A propeller hub that goes on and off a drone motor by hand, with no tools. It fits anticlockwise motors only; 1,600 a year.

Datum: the motor's axis, z = 0 on its top plate. The plate is 1.6 mm thick and has three openings, with seats at 90°, 210° and 315°. Each lets a hook in at 36° from its seat, between radii 5.3 and 9.0. At the seat it leaves only 7.1 to 9.0 open, with a notch 0.5 deep under the plate inside that. A 4 mm shaft rises to z = 3.8. A spring round it, 6.4 mm across, pushes up with about 5 N at z = 1.8.

Two folding blades have eyes 8.4 mm across, 2.7 thick, with a 4.2 bore. They turn on 2 mm rivets at x = ±9.3, under a cover plate whose underside is at z = 6.

At 7,500 rpm each blade pulls outward with roughly 150 N. Lift is 9 N and torque at most 0.2 N m.

Three hooks, a shaft bore and two pivots in a piece 27 mm long are quick to mould and slow to cut. Glass-filled nylon is stiff enough for the hooks and light at the rotor.

Each hook has a stem from 7.3 to 8.8 mm radius and a 1.3 mm thick toe that reaches in to 5.6. The spring lifts the toes into the notches, so a braking motor can't unscrew the propeller. The disc stands 0.7 mm above the motor, enough to press it down 0.5 mm and turn it free. Torque is light work: 0.2 N m at 8 mm is 25 N over three hooks. Their uneven spacing keeps the hub off a mirrored motor.

Over each toe a window runs through the hub, so the mould's steel can form the toe's upper face without a slide.

The blade eyes turn on 4 mm posts, 2.8 mm high, which leaves them 0.1 mm of play. The rivets run through the posts and help to carry the blades' pull. A central post holds the cover plate at the same height.

The part in FreeCAD (millimetres):

```python
"""Anticlockwise hub. Here z = 0 lies 18 mm below the top of the motor's plate, which is at BELL_TOP."""

import math
import FreeCAD as App
import Part
from FreeCAD import Vector

BELL_TOP = 18
BELL_PLATE = 1.6
MOTOR_SHAFT_D = 4
HOOK_R = (5.6, 7.3, 8.8)
HOOK_HALF = 11
HOOK_ANGLES = (90, 210, 315)  # uneven, and mirrored for the other hand: a propeller fits only its own kind of motor
TOE_T, HOOK_NOTCH = 1.3, 0.5  # the spring lifts each toe into a notch, which holds it when the motor brakes
TOE_Z = BELL_TOP - BELL_PLATE + HOOK_NOTCH
HUB_D, HUB_Z, HUB_L, HUB_W, HUB_POST = 19, (18.7, 19.8, 21.2, 24, 25.7), 27, 8.4, 5.6
PIVOT_X, PIVOT_D, RIVET_GRIP = 9.3, 4, 5
PROP_SPRING = dict(wire=0.5, outer=6.4, active_coils=2, free_length=7.5, fitted_length=3.8)
Z_DIR = Vector(0, 0, 1)


def polar(radius, angle):
    return radius * math.cos(math.radians(angle)), radius * math.sin(math.radians(angle))


def rod(start, end, d):
    """A pin, boss or hole from start to end."""
    start, end = Vector(*start), Vector(*end)
    return Part.makeCylinder(d / 2, (end - start).Length, start, end - start)


def sector(r0, r1, a0, a1, z0, z1):
    """Part of a ring about z, from angle a0 to a1."""
    inner_arc, outer_arc = [Part.makeCircle(r, Vector(0, 0, z0), Z_DIR, a0, a1) for r in (r0, r1)]
    side0, side1 = [Part.makeLine(Vector(*polar(r0, a), z0), Vector(*polar(r1, a), z0)) for a in (a0, a1)]
    face = Part.Face(Part.Wire([inner_arc, side1, outer_arc, side0]))
    return face.extrude(Vector(0, 0, z1 - z0))


def slot(length, width, z0, z1):
    """A bar along x with round ends."""
    r = width / 2
    x = length / 2 - r
    face = Part.Face(Part.Wire([
        Part.makeCircle(r, Vector(x, 0, z0), Z_DIR, -90, 90),
        Part.makeLine(Vector(x, r, z0), Vector(-x, r, z0)),
        Part.makeCircle(r, Vector(-x, 0, z0), Z_DIR, 90, 270),
        Part.makeLine(Vector(-x, -r, z0), Vector(x, -r, z0)),
    ]))
    return face.extrude(Vector(0, 0, z1 - z0))


def pair(shape):
    """A feature at +x, and its mirrored twin at -x."""
    return [shape, shape.mirror(Vector(0, 0, 0), Vector(1, 0, 0))]


def hook_windows():
    toe, inner, _ = HOOK_R
    return [sector(toe - 0.3, inner, angle - HOOK_HALF - 3, angle + HOOK_HALF + 3, TOE_Z, HUB_Z[2] + 1) for angle in HOOK_ANGLES]


toe, inner, outer = HOOK_R
z0, z1, z2, z3, _ = HUB_Z
low = TOE_Z - TOE_T

hub = rod((0, 0, z0), (0, 0, z1 + 0.1), HUB_D)
hub = hub.fuse(slot(HUB_L, HUB_W, z1, z2)).removeSplitter()
post = slot(HUB_W - 0.4, HUB_POST, z2, z3).rotated(Vector(0, 0, 0), Z_DIR, 90)
hub = hub.multiFuse([post] + pair(rod((PIVOT_X, 0, z2), (PIVOT_X, 0, z3), PIVOT_D))).removeSplitter()

for angle in HOOK_ANGLES:
    hub = hub.multiFuse([
        sector(inner, outer, angle - HOOK_HALF, angle + HOOK_HALF, low, z0 + 0.1),
        sector(toe, inner + 0.1, angle - HOOK_HALF, angle + HOOK_HALF, low, TOE_Z),
    ])
hub = hub.removeSplitter()

cuts = hook_windows()  # over the toes, for the mould's steel
cuts += [rod((0, 0, z0), (0, 0, BELL_TOP - 2 + PROP_SPRING["fitted_length"]), 6.9), rod((0, 0, z0), (0, 0, z3 - 1), MOTOR_SHAFT_D + 0.1)]
cuts += pair(rod((PIVOT_X, 0, z0), (PIVOT_X, 0, z3), 2.1))
cuts += pair(rod((PIVOT_X, 0, z0 - 0.01), (PIVOT_X, 0, HUB_Z[4] - 0.7 - RIVET_GRIP), 3.9))
for tool in cuts:
    hub = hub.cut(tool)

result = hub.removeSplitter()
Part.show(result)
```
